Two of these, 200 mm apart, form a ladder that carries a battery box and motor controllers inside a multicopter's body. Each spans between two rails whose inner faces are 880 mm apart.

Datum: midway between the rails, at the level of their top faces, with which this part must be flush. Each rail has a horizontal T-slot, 8.2 mm wide, 20 mm below the datum, and a 6.5 mm key hole through the rail at your joint.

On top, M6 bolts come at ±170 mm for the battery box and at ±292 and ±424 mm for the controllers. They may move when the layout changes. The ladder's short rungs butt against one side at ±260 mm, 20 mm down. Their screws sit in that side and are tightened from the opposite one.

The box weighs 10.5 kg. In a 3 g landing each member gets 77 N at each of the two box bolts. We need 8 a year, for use in a dry hall.

Bolts that may move call for a slot along the top, so this is 40 x 40 T-slot profile in 6063-T6, sawn to 880 mm. Slot nuts then take the M6 bolts anywhere along it. With the top flush, the 40 mm height puts the core exactly 20 mm down, in line with the rails' slots and key holes.

Each end is tapped M8 in the core, 15 mm deep. The screw's clamp plate lies in the rail's slot and is tightened through the rail.

Two 6.5 mm holes run straight through from side to side at ±260 mm. They let a key reach the rungs' screws from the far side. They lie at mid-height, where bending stresses them least.

The landing load gives 77 N × 270 mm = 21 N m. The slotted skin alone has about 56,000 mm⁴, so the stress is 21,000 × 20 / 56,000 = 7.5 MPa. Strength leaves room for a smaller section; the slots and the screw core decide the size.

The part in build123d (millimetres):

```python
"""Lower cross member. It lies along z, about its middle, with y up; the brief's datum is at (0, 20, 0)."""

from functools import cache
from build123d import *

RAIL, BEAM, WIDE, PITCH = 40, 60, 80, 20
SLOT, LIP, WEB, EDGE_R = 8.2, 1.8, 1.5, 2
CORE, BOSS, LIGHT_BOSS = 6.8, 11.4, 9.8  # light where the cores take no thread
CORNER_HOLE, CORNER_IN, PORT_R = 5, 5, 4.3
CHAMBER_W, CHAMBER_FLOOR = PITCH - WEB, 9  # the T-chambers of the 60 x 60 profile
BEAM_PORT = PITCH / 2 - LIP - WEB / 2
BEAM_PORT_AT = BEAM / 2 - LIP - BEAM_PORT / 2
CORE_TAP, STEM_TAP, CORNER_TAP = 15, 22, 18  # thread depths
ACCESS = 6.5  # way in for the key of an end screw
CAP_T = 3
BEAM_L, BEAM_Y, FORK_TOP = 3250, 660, 690
FORK_PLAY, FORK_LEAD, FORK_NIP = 1, 1, 0.5  # the beam's room in height and in length, the mouth's chamfer, and how far the beam stands proud for the lock plate to clamp it
SIDE_X = 460
ROOT_X = 560
TIP_X = 1560
POST_L, GUARD_HOLE = 200, 6.5
GUARD_HOLES = (20, 150)  # from the post's top
UPRIGHT_L, LEG_L, LEG_Y = 240, 230, 350
LINK_X, LINK_L = 260, 160
UNDER_Z = 310
BEAM_Z = FORK_TOP - FORK_PLAY - BEAM / 2
BEAM_BOTTOM = BEAM_Z - BEAM / 2
BEAM_OUT = BEAM_Y + BEAM / 2
INNER_X = SIDE_X - RAIL / 2
TOP_END = BEAM_OUT - FORK_NIP
STUB_L = BEAM - FORK_NIP
LOW_END = BEAM_Y - BEAM / 2
LOW_TOP = FORK_TOP - UPRIGHT_L
LOW_BOTTOM = LOW_TOP - BEAM
PORTAL_Y = LOW_END - RAIL / 2
INNER_Y = PORTAL_Y - RAIL - LINK_L
STUB_Z = BEAM_BOTTOM - BEAM / 2
LEG_BOTTOM = LOW_BOTTOM - LEG_L
LOCATOR_X, LOCATOR_UP, LOCATOR_DOWN = INNER_X - (BEAM + FORK_PLAY) / 2, RAIL - CAP_T, BEAM
HALF = PITCH / 2
CORNER_40, CORNER_60 = RAIL / 2 - CORNER_IN, BEAM / 2 - CORNER_IN
MOUNT_H = 80
BLOCK_SCREW_X = WIDE / 2 - CORNER_IN
BOTH = (-1, 1)


def cores(size):
    """Where slots and core holes lie across a face of this size."""
    return [PITCH * k - size / 2 for k in range(1, size // PITCH)]


def corners(w, h):
    return [(sx * (w / 2 - CORNER_IN), sy * (h / 2 - CORNER_IN)) for sx in BOTH for sy in BOTH]


@cache
def square_section(cored):
    """60 x 60: two T-chambers a face round a closed inner tube, which takes the arms' twist. The beams are of the light kind, without cores."""
    hollow = BEAM - 2 * (CHAMBER_FLOOR + WEB)
    with BuildSketch() as sketch:
        RectangleRounded(BEAM, BEAM, EDGE_R)
        Rectangle(hollow, hollow, mode=Mode.SUBTRACT)
        with GridLocations(2 * BEAM_PORT_AT, 2 * BEAM_PORT_AT, 2, 2):
            Rectangle(BEAM_PORT, BEAM_PORT, mode=Mode.SUBTRACT)
        with PolarLocations(BEAM / 2 - LIP, 4), GridLocations(0, PITCH, 1, 2):
            Rectangle(CHAMBER_FLOOR - LIP, CHAMBER_W, align=(Align.MAX, Align.CENTER), mode=Mode.SUBTRACT)
            Rectangle(3 * LIP, SLOT, mode=Mode.SUBTRACT)
        if cored:
            with PolarLocations((hollow + WEB) / 2, 4), GridLocations(0, PITCH, 1, 2):
                Rectangle((hollow + WEB) / 2 - HALF, WEB, align=(Align.MAX, Align.CENTER))
            with GridLocations(PITCH, PITCH, 2, 2):
                Circle(BOSS / 2)
                Circle(CORE / 2, mode=Mode.SUBTRACT)
    return sketch.sketch


@cache
def section(name):
    """A member's extruded section. The 40 series has a slotted skin, a screw port in each corner, and core bosses on webs."""
    w, h = MEMBERS[name][:2]
    if w == h == BEAM:
        return square_section(name != "Beam")
    xs, ys = cores(w), cores(h)
    with BuildSketch() as sketch:
        Rectangle(w, h)
        Rectangle(w - 2 * LIP, h - 2 * LIP, mode=Mode.SUBTRACT)
        with GridLocations(w, h, 2, 2):
            Rectangle(2 * CORNER_IN, 2 * CORNER_IN)
        with Locations(corners(w, h)):
            Circle(PORT_R)
        for sx in BOTH:
            for sy in BOTH:
                with Locations((sx * (xs[-1] + CORNER_40 / 2), sy * (ys[-1] + CORNER_40 / 2))):
                    Rectangle(CORNER_40, WEB, rotation=45 * sx * sy)
        if len(xs) > 1:
            with Locations([(0, y) for y in ys]):
                Rectangle(xs[-1] - xs[0], WEB)
            with Locations([(x + HALF, sy * (h / 2 + ys[-1]) / 2) for x in xs[:-1] for sy in BOTH]):
                Rectangle(WEB, h / 2 - ys[-1])
        if len(ys) > 1:
            with Locations([(x, 0) for x in xs]):
                Rectangle(WEB, ys[-1] - ys[0])
            with Locations([(sx * (w / 2 + xs[-1]) / 2, y + HALF) for y in ys[:-1] for sx in BOTH]):
                Rectangle(w / 2 - xs[-1], WEB)
        with GridLocations(PITCH, PITCH, len(xs), len(ys)):
            Circle((LIGHT_BOSS if w == WIDE else BOSS) / 2)
            Circle(CORE / 2, mode=Mode.SUBTRACT)
        with Locations(corners(w, h)):
            Circle(CORNER_HOLE / 2, mode=Mode.SUBTRACT)
        with GridLocations(PITCH, h, len(xs), 2):
            Rectangle(SLOT, 3 * LIP, mode=Mode.SUBTRACT)
        with GridLocations(w, PITCH, 2, len(ys)):
            Rectangle(3 * LIP, SLOT, mode=Mode.SUBTRACT)
        RectangleRounded(w, h, EDGE_R, mode=Mode.INTERSECT)
    return sketch.sketch


def core_taps(ends, spots=((0, 0),), depth=CORE_TAP):
    return [(x, y, end, 8, depth) for end in ends for x, y in spots]


def corner_taps(ends, spots):
    return [(x, y, end, 6, CORNER_TAP) for end in ends for x, y in spots]


def across(axis, stations, offsets=(0,), d=ACCESS):
    return [(axis, offset, z, d) for z in stations for offset in offsets]


def mirrored(*stations):
    return [s * z for z in stations for s in BOTH]


MEMBERS = {
    "Beam": (BEAM, BEAM, BEAM_L, [], across("Y", mirrored(LOCATOR_X - HALF, LOCATOR_X + HALF, ROOT_X, TIP_X), cores(BEAM))),
    "Upper locator": (BEAM, BEAM, LOCATOR_UP, core_taps([-1], [(-HALF, -HALF), (HALF, HALF)]), []),
    "Lower locator": (BEAM, BEAM, LOCATOR_DOWN, core_taps([1], [(-HALF, HALF), (HALF, -HALF)]), []),
    "Upper post": (RAIL, BEAM, POST_L, core_taps([-1], [(0, -HALF)]), across("Y", [POST_L / 2 - z for z in GUARD_HOLES], d=GUARD_HOLE)),
    "Lower post": (RAIL, BEAM, POST_L, core_taps([1], [(0, HALF)]), across("Y", [POST_L / 2 - z for z in GUARD_HOLES], d=GUARD_HOLE)),
    "Top rail": (RAIL, RAIL, 2 * TOP_END, corner_taps(BOTH, [(s * CORNER_40, -CORNER_40) for s in BOTH]), across("X", mirrored(PORTAL_Y)) + across("Y", [0, *mirrored(PORTAL_Y)])),
    "Lower rail": (RAIL, BEAM, 2 * LOW_END, [], across("X", mirrored(PORTAL_Y, INNER_Y), [HALF]) + across("Y", [0, *mirrored(PORTAL_Y, LEG_Y)])),
    "Top cross member": (RAIL, RAIL, 2 * INNER_X, core_taps(BOTH), []),
    "Lower cross member": (RAIL, RAIL, 2 * INNER_X, core_taps(BOTH), across("X", mirrored(LINK_X))),
    "Deck cross member": (RAIL, RAIL, 2 * INNER_X, core_taps(BOTH), across("X", [0])),
    "Deck rail": (RAIL, RAIL, 2 * LEG_Y - RAIL, core_taps(BOTH), across("Y", [0])),  # the hole lets the key through to the middle upright
    "Link": (RAIL, RAIL, LINK_L, core_taps(BOTH), []),
    "Middle upright": (RAIL, RAIL, UPRIGHT_L, core_taps(BOTH), []),
    "Corner upright": (RAIL, RAIL, UPRIGHT_L, core_taps(BOTH), across("Y", [STUB_Z - HALF - LOW_TOP - UPRIGHT_L / 2])),
    "Stub": (RAIL, BEAM, STUB_L, core_taps([-1], [(0, -HALF)]) + corner_taps([1], [(s * CORNER_40, CORNER_60) for s in BOTH]), []),
    "Leg": (RAIL, RAIL, LEG_L, core_taps([-1], depth=STEM_TAP) + core_taps([1]), [h for axis in "XY" for h in across(axis, [UNDER_Z - LEG_BOTTOM - LEG_L / 2])]),
    "Mount block": (WIDE, RAIL, MOUNT_H, corner_taps(BOTH, [(s * BLOCK_SCREW_X, CORNER_40) for s in BOTH]), []),
}
MOUTHS = {"Top rail": (-1, BOTH), "Stub": (1, [1])}
name = "Lower cross member"

height, length, taps, holes = MEMBERS[name][1:]
profile = section(name)
with BuildPart() as part:
    extrude(profile, amount=length / 2, both=True)
    for d, depth in sorted({tap[3:] for tap in taps}):
        with Locations([(x, y, end * (length - depth) / 2) for x, y, end, *size in taps if size == [d, depth]]):
            Cylinder(d / 2, depth, mode=Mode.SUBTRACT)
    for axis, d in sorted({(hole[0], hole[3]) for hole in holes}):
        with Locations([(0, offset, z) if axis == "X" else (offset, 0, z) for way, offset, z, _ in holes if way == axis]):
            Cylinder(d / 2, WIDE, rotation=(0, 90, 0) if axis == "X" else (90, 0, 0), mode=Mode.SUBTRACT)
    if name in MOUTHS:
        side, ends = MOUTHS[name]
        with BuildSketch(Plane.YZ):
            with Locations([(side * height / 2, end * length / 2) for end in ends]):
                RegularPolygon(FORK_LEAD, 4)
        extrude(amount=RAIL, both=True, mode=Mode.SUBTRACT)

result = part.part
```
